In a robot's elbow, three gears on one axis drive three nested tubes. This one drives the outermost. Heights run forward from its rear face.
- Pinion: module 2, 50 teeth, from -1 to 15; centres 140 mm apart.
- It runs in a 50 x 80 x 16 ball bearing from 30 to 46.
- The driven tube starts at 48 and has an internal spline, module 0.8, 54 teeth, 36 mm deep.
- The next shaft inward runs in a 35 x 55 x 10 bearing, whose outer ring this gear holds from 0 to 10. The shaft's 35 mm seat (m5) ends at 12, and a 33 mm tube goes on from there.
- Housing bore Ø190; another gear ends at -5.
- 31 N m peak, 2,250 rpm, grease.
- 3,000 a year.

With 140 mm between centres the gear gets 90 teeth and a tip diameter of 184 mm. The torque is small: 31 N m on a 90 mm radius is 340 N, so a 14 mm face is ample.

The rest is a stepped hollow stub: a 58 mm shoulder, the 50 mm bearing seat, then the spline. A 35 mm bore lets the inner tube pass with 1 mm round it, and a 55 mm recess in the rear holds the inner shaft's bearing. The 46 mm relief behind the bearing goes to 13, because the inner shaft's 35 mm seat ends at 12. With a relief to 11, the seat would reach 1 mm into the 35 mm bore, and the two corners would touch at their chamfers while the parts turn at different speeds; 13 leaves 1 mm beyond the seat's end. The hob for the spline needs a 14 mm neck before it can cut full depth; the neck is 3 mm thick and sees about 5 MPa.

A bar of 184 mm would weigh 17 kg for a 3 kg part, so the blank is forged, then turned and hobbed. Flanks and seats must outlast the grease changes: 16MnCr5, case-hardened, seats ground. The disc almost fills the housing, so four 9 mm holes let the grease through.

The part in FreeCAD (millimetres):

```python
"""J4 gear."""

import math
import FreeCAD as App
import Part
from FreeCAD import Vector

Z = Vector(0, 0, 1)
LEAD_IN = 0.5  # chamfer on seats, spigots and shaft ends
TIGHT = 0.011  # m5 under a bearing's inner ring; its outer ring slides into an H7 bore
BOND_GAP = 0.02  # play of a seat that is set with retaining compound


def evenly(count, first=0.0):
    return tuple(first + 360 * k / count for k in range(count))


TUBE_WHEEL = (2, 90)
BACKLASH = 0.2
GEAR_W = 14
SPLINE = (0.8, 54)  # involute, centred on the flanks
SPLINE_L = 20
SPLINE_PLAY = 0.06
RUN_OUT = 14  # the neck that the hob needs before a shoulder
GEAR_SHOULDER = 48


def polar(radius, angle, z=0):
    return Vector(radius * math.cos(math.radians(angle)), radius * math.sin(math.radians(angle)), z)


def turned(profile):
    """A profile of (radius, height) revolved about the z axis."""
    points = [Vector(r, 0, z) for r, z in profile]
    face = Part.Face(Part.makePolygon(points + points[:1]))
    return face.revolve(Vector(0, 0, 0), Z, 360)


def sleeve(bore, outside, z0, z1):
    return turned([(bore / 2, z0), (outside / 2, z0), (outside / 2, z1), (bore / 2, z1)])


def steps(z, *lengths, bore=False):
    """The line through (diameter, end) steps from z on, with a lead-in on each exposed corner."""
    side, line = -1 if bore else 1, []
    sizes = [None, *(d for d, _ in lengths), None]
    for (d, end), before, after in zip(lengths, sizes, sizes[2:]):
        first, last = (other is None or side * (d - other) > 3 * LEAD_IN for other in (before, after))
        line += [(d / 2 - side * LEAD_IN, z), (d / 2, z + LEAD_IN)] if first else [(d / 2, z)]
        line += [(d / 2, end - LEAD_IN), (d / 2 - side * LEAD_IN, end)] if last else [(d / 2, end)]
        z = end
    return line


def bores(z, *lengths):
    return steps(z, *lengths, bore=True)


def tip_d(gear):
    return round(gear[0] * (gear[1] + 2), 2)


def root_d(gear):
    return round(gear[0] * (gear[1] - 2.5), 2)


def half_gap(module, teeth, radius, thinned):
    """Half the angle of a 20 degree involute tooth space at a radius, in degrees."""
    involute = lambda a: math.tan(a) - a
    pressure, pitch_r = math.radians(20), module * teeth / 2
    return math.degrees(math.pi / 2 / teeth + thinned / 2 / pitch_r - involute(pressure) + involute(math.acos(pitch_r * math.cos(pressure) / radius)))


def tooth_space(gear, thinned, z):
    module, teeth = gear
    root, tip = root_d(gear) / 2, tip_d(gear) / 2 + 0.2
    radii = (root, root + 0.4 * (tip - root), tip)
    low, high = ([polar(r, 180 / teeth + side * half_gap(module, teeth, r, thinned), z) for r in radii] for side in (-1, 1))
    edges = [
        Part.Arc(low[0], low[1], low[2]).toShape(),
        Part.LineSegment(low[2], high[2]).toShape(),
        Part.Arc(high[2], high[1], high[0]).toShape(),
        Part.LineSegment(high[0], low[0]).toShape(),
    ]
    return Part.Face(Part.Wire(edges))


def tooth_spaces(gear, z0, z1, thinned=BACKLASH / 2):
    one = tooth_space(gear, thinned, z0).extrude(Z * (z1 - z0))
    return [one.rotated(Vector(0, 0, 0), Z, a) for a in evenly(gear[1])]


def neck_d(spline):
    return math.floor(root_d(spline))


spline_start = GEAR_SHOULDER + RUN_OUT
spline_end = spline_start + SPLINE_L

outer = steps(0, (tip_d(TUBE_WHEEL), GEAR_W), (58, 30), (50 + TIGHT, GEAR_SHOULDER), (tip_d(SPLINE), spline_end))
inner = bores(0, (55 + BOND_GAP, 10), (46, 13), (35, spline_end))  # the 46 relief ends 1 beyond the inner shaft's seat

gear = turned(outer + inner[::-1])
gear = gear.cut(tooth_spaces(TUBE_WHEEL, 0, GEAR_W))

# the neck that the hob runs out in, then the spline
gear = gear.cut(sleeve(neck_d(SPLINE), tip_d(SPLINE) + 1, GEAR_SHOULDER, spline_start))
gear = gear.cut(tooth_spaces(SPLINE, spline_start, spline_end, SPLINE_PLAY))

# grease holes
gear = gear.cut([Part.makeCylinder(9 / 2, GEAR_W + 2, polar(120 / 2, a, -1)) for a in evenly(4)])

result = gear.removeSplitter()
Part.show(result)
```
